This wheel keeps home time in a dual-time watch: one turn in twelve hours. It carries a flat spring that takes the local hour hand along and lets it jump.

Datum is the top face of a 2.1 mm collar on the hour pipe, on which the wheel rests; up is toward the dial.
- Pipe above the collar: 1.57 mm, and the wheel turns freely on it.
- Bridge underside: 1.15 mm up, with the pipe at its highest. A soft spring lifts pipe and wheel with 0.2 N, and the wheel must stop them at the bridge.
- Driver: 9-tooth pinion, one turn in three hours, module 0.3, 20 degrees, shift +0.4, axis 6.75 mm away, teeth from 0.1 to 1.12 mm.
- Spring: 0.5 mm thick, its top at the datum, 4.8 mm outer radius. It is held by two pins of 0.81 mm at 3.9 mm radius, 46 degrees apart.
- Another wheel passes between 0.7 and 1.0 mm up, as near as 3.95 mm to this axis.

A jump loads it with up to 0.9 N mm. 300 a year, dry and enclosed.

One turn in twelve hours from a pinion that turns in three means 36 teeth. With the pinion's shift of +0.4, a shift of −0.4 here keeps the 6.75 mm centre distance. The wheel comes out 11.16 mm across.

The load is small: 0.9 N mm at the 3.9 mm pin radius is 0.23 N. Brass is enough, and it runs well on a steel pipe. The blank is turned and hobbed, then the pin holes are reamed.

The teeth are 0.3 mm thick and start 0.1 mm up. Below them a boss of 9.4 mm, smaller than the tooth roots, gives the spring a flat seat and lets the hob pass. Two 0.8 mm holes take the pins as a press fit.

A hub of 2.6 mm rises to the bridge at 1.15 mm. It keeps the wheel from lifting, passes well inside the neighbouring wheel, and lengthens the 1.6 mm bore to 1.15 mm, which steadies the wheel on its pipe.

The model, in FreeCAD:

```python
"""Home wheel. The datum, the collar's top face, lies at z = 7.25, and z points to the dial."""

from math import acos, cos, degrees, pi, radians, sin, tan
import FreeCAD as App
import Part
from FreeCAD import Vector

HEIGHT = 13.13
FLOOR_Z = 5.6
BRIDGE_Z = 8.4
FACE = 0.3
LEVEL = [FLOOR_Z + z for z in (0.15, 0.65, 1.15, 1.75, 2.35)]  # the wheels clear each other by more than shake and tilt
MODULE, BACKLASH, PRESSURE = 0.3, 0.03, 20
HUB = 2.6
SPRING_T = 0.5
SPRING_R = 4.7
RIVET_D = 0.8
PAD = (75, 145)
PAD_R = 3.1
HOUR_JOURNAL = 1.6


def polar(r, angle):
    return Vector(r * cos(radians(angle)), r * sin(radians(angle)), 0)


class Gear:
    """Teeth from z0 to z1, a bore, and hubs as (diameter, from, to)."""

    def __init__(self, teeth, shift, z0, z1, bore, hubs, module=MODULE, backlash=BACKLASH, topped=0):
        self.teeth, self.shift = teeth, shift
        self.z0, self.z1 = z0, z1
        self.bore, self.hubs = bore, hubs
        self.module, self.backlash, self.topped = module, backlash, topped

    @property
    def tip(self):
        return self.module * (self.teeth / 2 + 1 + self.shift) - self.topped

    def half_tooth(self, r):
        a, pitch_d = radians(PRESSURE), self.module * self.teeth
        b = acos(min(1, pitch_d / 2 * cos(a) / r))
        thick = self.module * (pi / 2 + 2 * self.shift * tan(a)) - self.backlash
        return degrees(thick / pitch_d + tan(a) - a - tan(b) + b)


def level(k):
    return LEVEL[k], LEVEL[k] + FACE


SPRING_TOP = LEVEL[2] + SPRING_T
HOME_WHEEL = Gear(36, -0.4, *level(3), HOUR_JOURNAL, [(2 * SPRING_R, SPRING_TOP, LEVEL[3]), (HUB, LEVEL[3], BRIDGE_Z)])
RIVETS = [polar(PAD_R + RIVET_D, a) for a in (PAD[0] + 12, PAD[1] - 12)]


def rod(d, z0, z1, centre=Vector(0, 0, 0)):
    return Part.makeCylinder(d / 2, z1 - z0, centre + Vector(0, 0, z0))


gear = HOME_WHEEL

root = gear.tip + gear.topped - 2.25 * gear.module
start = max(root + 0.05, gear.module * gear.teeth / 2 * cos(radians(PRESSURE)))  # where the involute begins
middle = (start + gear.tip) / 2
pitch = 360 / gear.teeth
foot, waist, crest = [gear.half_tooth(r) for r in (start, middle, gear.tip)]

profile = []
for i in range(gear.teeth):
    a = i * pitch
    profile += [
        Part.Arc(polar(root, a - pitch + foot), polar(root, a - pitch / 2), polar(root, a - foot)).toShape(),
        Part.LineSegment(polar(root, a - foot), polar(start, a - foot)).toShape(),
        Part.Arc(polar(start, a - foot), polar(middle, a - waist), polar(gear.tip, a - crest)).toShape(),
        Part.LineSegment(polar(gear.tip, a - crest), polar(gear.tip, a + crest)).toShape(),
        Part.Arc(polar(gear.tip, a + crest), polar(middle, a + waist), polar(start, a + foot)).toShape(),
        Part.LineSegment(polar(start, a + foot), polar(root, a + foot)).toShape(),
    ]
piece = Part.Face(Part.Wire(profile)).extrude(Vector(0, 0, gear.z1 - gear.z0))
piece.translate(Vector(0, 0, gear.z0))

for hub in gear.hubs:
    piece = piece.fuse(rod(*hub))

piece = piece.cut(rod(gear.bore, 0, HEIGHT))
for rivet in RIVETS:
    piece = piece.cut(rod(RIVET_D, 0, HEIGHT, rivet))

result = piece.removeSplitter()
Part.show(result)
```
